- Fills most of the gap between a raft's deck beam and the chain frame that is lowered in beside it.
- The gap is 15 nominal. Two loose shims of 1.5 share it, and are added or left out to suit.
- Both faces are flat, upright, painted aluminium. The beam's face is 100 high. The beam is a box section with walls of 3, and a welded sleeve of 6061 aluminium, 20 across with a bore of 13, carries each bolt's clamp through it. The sleeves end flush with the face.
- Two M12 bolts cross the gap, 55 apart, at mid-height of the beam. They are already in place, but loose, when the packer goes in.
- It can only be put in from above.
- Each bolt clamps with about 30 kN. The frame's weight rests elsewhere.
- Sea air and spray.
- Needed: 20 a year.

The shims take 3 of the 15 mm, so the packer is 12 thick. Because the bolts are already through, it can't have closed holes. It is a plate with two 13 mm slots, open at the bottom, that end round the bolts at mid-height. It drops over both and hangs there while they are tightened.

It is 96 high, which leaves 2 above and below on the beam's face, and 100 wide. That gives 42 of metal between the slots and 16 outside each. The whole face is about 8200 mm², but the beam's thin wall gives way between the sleeves, so most of the clamp lands on their ends. Beside its slot the packer meets about 127 mm² of each sleeve's end, and 30 kN on that is up to 236 MPa. 5052-H32 yields at about 190, so a shallow ring can be pressed into the plate round each bolt. That doesn't spoil a loose packer, but the sleeves are weaker still. Welding softens 6061 until it yields at about 115, and 30 kN on a sleeve's whole section of 181 mm² is 165 MPa. It would shorten and cost the bolts their tension, and tightening them again would squash it further. So the beam's sleeves must be 28 across: that puts 62 MPa in them, and 80 on the 374 mm² that the packer then meets, which marks neither. The paint still settles, so the nuts must be tightened again after the first day.

I have it laser-cut from 5052 plate. The plate's own faces are flat enough to clamp on, and being aluminium it forms no couple with the two faces in salt water. The corners are rounded to 5 for the hand that pushes it in.

The model, in build123d:

```python
"""Ladder packer."""

from build123d import *

BEAM_H = 100
CLEAR_12 = 13
PACKER_T = 12
SHIM_L = 100
LADDER_BOLT_YS = (-220, -165, 165, 220)
SHIM_Y = sum(LADDER_BOLT_YS[2:]) / 2
thickness = PACKER_T

with BuildPart() as shim:
    with BuildSketch():
        RectangleRounded(SHIM_L, BEAM_H - 4, 5)
        with Locations(*[(y - SHIM_Y, -BEAM_H / 2) for y in LADDER_BOLT_YS[2:]]):
            SlotCenterToCenter(BEAM_H, CLEAR_12, rotation=90, mode=Mode.SUBTRACT)
    extrude(amount=thickness)

result = shim.part
```
